Close the outer end of a small aircraft's left wing and give its navigation light a home.

Measure x outboard from the end of the wing's skins, y aft from the aileron's hinge line, z up from the wing's reference plane. At x 0 the section runs from y −91 to 50 and is 22 mm deep at most, with its hinge line at z 4. The skins are 1.1 mm thick and open at the end. The last rib's outer face is at x −10, and a web closes the wing box at y −19. Behind the hinge line the aileron ends at x −2 and moves 20° up and 15° down, so nothing may reach inboard there.

The light is a 5 mm LED with a 5.8 mm flange; it looks forward. Its lead comes through the rib at y −35, z 5.

The tip meets air at 47 m/s, rain, sun and the odd scrape on grass. Fifteen a year.

The tip has to carry on the wing's section smoothly, stay light and hold a lamp. This is a hollow double-curved shape in small numbers, so I print it in PA12 powder, then fill and paint it. PA12 is tough enough for a scrape on grass.

The section runs out into a slim round body that houses the LED and the bend of its lead. It is nearly 36 mm in diameter and 148 mm long, centred 82 mm outboard. Its nose has a 6 mm hole for the light, which looks straight ahead.

Ahead of the hinge line the wing's section has walls of 1.6 mm; those of the round body thin to 1.4 mm. The plug and the part behind the hinge line are still solid, about 12 and 25 cm³, or some 37 g of PA12. To keep the tip light, the hollow must run on aft to y 35 with the same 1.6 mm walls before it is printed, which saves about 15 g. A plug about 10 mm long reaches into the skins as far as the rib, with 0.15 mm for glue all round at the skins' end, and stops just ahead of the web. The skins widen inboard but the plug can't, or it would not slide in. At the rib the gap is therefore about 0.6 mm above the plug's middle and 3.6 mm at the leading edge, so it is bonded with thickened epoxy that fills the gap. The part behind the hinge line starts outboard of the skins' end, so the aileron moves free, with about 2 mm between them.

A 7 mm passage leads the cable from the rib to the round body. With the lamp's hole, it also lets the loose powder out.

The part in FreeCAD (millimetres):

```python
"""Left wing tip. x runs from the wing's root: the end of the skins, the brief's x 0, is at x = 1702. y and z are the brief's."""

import math
import FreeCAD as App
import Part
from FreeCAD import Vector

GLUE = 0.15  # bond line
PLY = 6


class WING:
    rows = ((0, -320, 57), (400, -306, 55), (800, -278, 51), (1200, -222, 42), (1500, -156, 31), (1700, -92, 22), (1790, -58, 16))
    span = 1702
    wall = 1.1
    camber = 0.032
    hinge_z = 4
    nose = (11.5, 7)
    chord = 7.2
    edge = 0.16
    tilt = 3.5
    web = 13
    web_thick = PLY


FOIL_DRAFT = 3
INNER_RIB = 4  # thickness of the wing's two inner ribs
WING_RIBS = [(0, INNER_RIB), (294, INNER_RIB), (1686, PLY)]  # x and thickness
WING_LEAD_Y = (-134, -34)
TIP_POD_X, TIP_POD, TIP_WALL = 1784, (17, -72, 76), 1.6  # radius at 0.3 of the length (it swells a little more behind), nose, tail


def tan(degrees):
    return math.tan(math.radians(degrees))


def steps(first, last, count):
    return [first + (last - first) * k / count for k in range(count + 1)]


def rod(diameter, start, end):
    start, end = Vector(*start), Vector(*end)
    return Part.makeCylinder(diameter / 2, (end - start).Length, start, end - start)


def closed(*runs):
    """A closed wire: each run of three points or more is a spline, and straight lines join the runs."""
    edges = []
    for run, after in zip(runs, (*runs[1:], runs[0])):
        if len(run) > 2:
            curve = Part.BSplineCurve()
            curve.interpolate(Points=run, Parameters=[float(k) for k in range(len(run))])
            edges.append(curve.toShape())
        elif len(run) == 2:
            edges.append(Part.makeLine(run[0], run[1]))
        if (run[-1] - after[0]).Length > 1e-6:
            edges.append(Part.makeLine(run[-1], after[0]))
    return Part.Wire(edges)


def fair(rows, station):
    """A row between the given ones, on curves that pass through them and never overshoot."""
    places = [r[0] for r in rows]
    k = max(i for i in range(len(rows) - 1) if i == 0 or places[i] <= station)
    step = places[k + 1] - places[k]
    t, row = (station - places[k]) / step, []
    for column in list(zip(*rows))[1:]:
        rates = [(b - a) / (v - u) for a, b, u, v in zip(column, column[1:], places, places[1:])]
        slopes = [rates[0], *(2 * p * q / (p + q) if p * q > 0 else 0 for p, q in zip(rates, rates[1:])), rates[-1]]
        row.append((1 + 2 * t) * (1 - t) ** 2 * column[k] + t * t * (3 - 2 * t) * column[k + 1] + step * t * (1 - t) * ((1 - t) * slopes[k] - t * slopes[k + 1]))
    return row


def nose_radius(panel, x):
    return panel.nose[0] + (panel.nose[1] - panel.nose[0]) * x / panel.span


def foil_skin(panel, x, s, side):
    """(y, z) of the skin at the share s of the way from the leading edge to the hinge; side is 1 above, -1 below."""
    lead, thick = fair(panel.rows, x)
    radius = nose_radius(panel, x)
    share = lead / (lead - panel.chord * radius)
    naca = lambda u: 5 * thick * (0.2969 * u ** 0.5 - 0.126 * u - 0.3516 * u ** 2 + 0.2843 * u ** 3 - 0.1015 * u ** 4)  # NACA four-digit thickness
    z = panel.hinge_z * s - panel.camber * lead * 4 * s * (1 - s) + side * (naca(s * share) + (radius - naca(share)) * s ** 3)
    return Vector((1 - s) * (lead + abs(z) * tan(FOIL_DRAFT)), z, 0)


def foil_run(panel, x, side, inset, end):
    """(y, z) from the leading edge to y = end."""
    lead = fair(panel.rows, x)[0]
    run = [Vector(lead + inset, 0, 0)]
    for u in steps(0, 1, 12)[1:]:
        s = (1 - end / lead) * u * u
        along = (foil_skin(panel, x, s * 1.01, side) - foil_skin(panel, x, s * 0.99, side)).normalize()
        run.append(foil_skin(panel, x, s, side) + Vector(along.y, -along.x, 0) * (side * inset))
    return [*run[:-1], Vector(end, run[-1].y, 0)]


def foil_z(panel, x, y, side):
    return foil_run(panel, x, side, 0, y)[-1].y


def spanwise(x, run):
    return [Vector(x, p.x, p.y) for p in run]


def trailing_edge(panel, x):
    """(y, z) of its lower and upper corner."""
    radius = nose_radius(panel, x)
    turn = App.Rotation(Vector(0, 0, 1), panel.tilt)
    return [turn.multVec(Vector(panel.chord * radius, (rise - 1) * radius, 0)) + Vector(0, panel.hinge_z, 0) for rise in (0, panel.edge)]


def box_section(panel, x, inset, end, placed=None):
    placed = x if placed is None else placed
    return closed(spanwise(placed, foil_run(panel, x, 1, inset, end)[::-1]), spanwise(placed, foil_run(panel, x, -1, inset, end)))


def full_section(panel, x):
    upper, lower = (spanwise(x, foil_run(panel, x, side, 0, 0)) for side in (1, -1))
    return closed(upper[::-1], lower, spanwise(x, trailing_edge(panel, x)))


def loft(sections):
    return Part.makeLoft(sections, True, False, False, 8)


def wing_lead(x):
    """(y, z) of the way for the leads, behind the spar."""
    y = WING_LEAD_Y[0] + (WING_LEAD_Y[1] - WING_LEAD_Y[0]) * x / WING.span
    return y, (foil_z(WING, x, y, 1) + foil_z(WING, x, y, -1)) / 2


def pod_curve(start, middle, end, start_slope, end_slope):
    """A cubic spline through three points, with the given derivatives at its ends."""
    first = (middle - start).Length
    length = first + (end - middle).Length
    r = first / length
    after_start = start + start_slope * (first / 3)
    before_end = end - end_slope * ((length - first) / 3)
    centre = (middle - after_start * (1 - r) ** 2 - before_end * r ** 2) * (1 / (2 * r * (1 - r)))
    curve = Part.BSplineCurve()
    curve.buildFromPolesMultsKnots([start, after_start, centre, before_end, end], [4, 1, 4], [0.0, first, length], False, 3)
    return curve.toShape()


def tip_pod(inset):
    radius, nose, tail = TIP_POD
    widest = nose + 0.3 * (tail - nose)
    front = Vector(0, nose + 5 * inset, 0)
    back = Vector(3 - inset / 2, tail - 8 * inset, 0)
    side = pod_curve(front, Vector(radius - inset, widest, 0), back, Vector(0.8, 0, 0), Vector(-0.35, 1, 0).normalize())
    axis_end = Vector(0, tail - 8 * inset, 0)
    profile = Part.Face(Part.Wire([side, Part.makeLine(back, axis_end), Part.makeLine(axis_end, front)]))
    pod = profile.revolve(Vector(0, 0, 0), Vector(0, 1, 0), 360)
    return pod.translated(Vector(TIP_POD_X, 0, WING.hinge_z))


def make_left_wing_tip():
    start, rib = WING.span + 0.2, sum(WING_RIBS[-1]) + 0.1
    web = -WING.web - WING.web_thick - 0.3
    tip = loft([full_section(WING, x) for x in steps(start, TIP_POD_X, 3)])
    tip = tip.fuse(tip_pod(0)).removeSplitter()
    plug = Part.Face(box_section(WING, start, WING.wall + GLUE, web, rib)).extrude(Vector(start - rib, 0, 0))
    tip = tip.fuse(plug).removeSplitter()
    tip = tip.cut(loft([box_section(WING, x, TIP_WALL, -4) for x in steps(start + 2, TIP_POD_X - TIP_POD[0] - 3, 2)]))
    tip = tip.cut(tip_pod(TIP_WALL))
    y, z = wing_lead(WING_RIBS[-1][0])
    tip = tip.cut(rod(7, (rib - 1, y, z), (TIP_POD_X, y, z)))
    tip = tip.cut(rod(6, (TIP_POD_X, TIP_POD[1] - 1, WING.hinge_z), (TIP_POD_X, TIP_POD[1] + 20, WING.hinge_z)))  # the light's seat
    return tip.removeSplitter()


result = make_left_wing_tip()
Part.show(result)
```
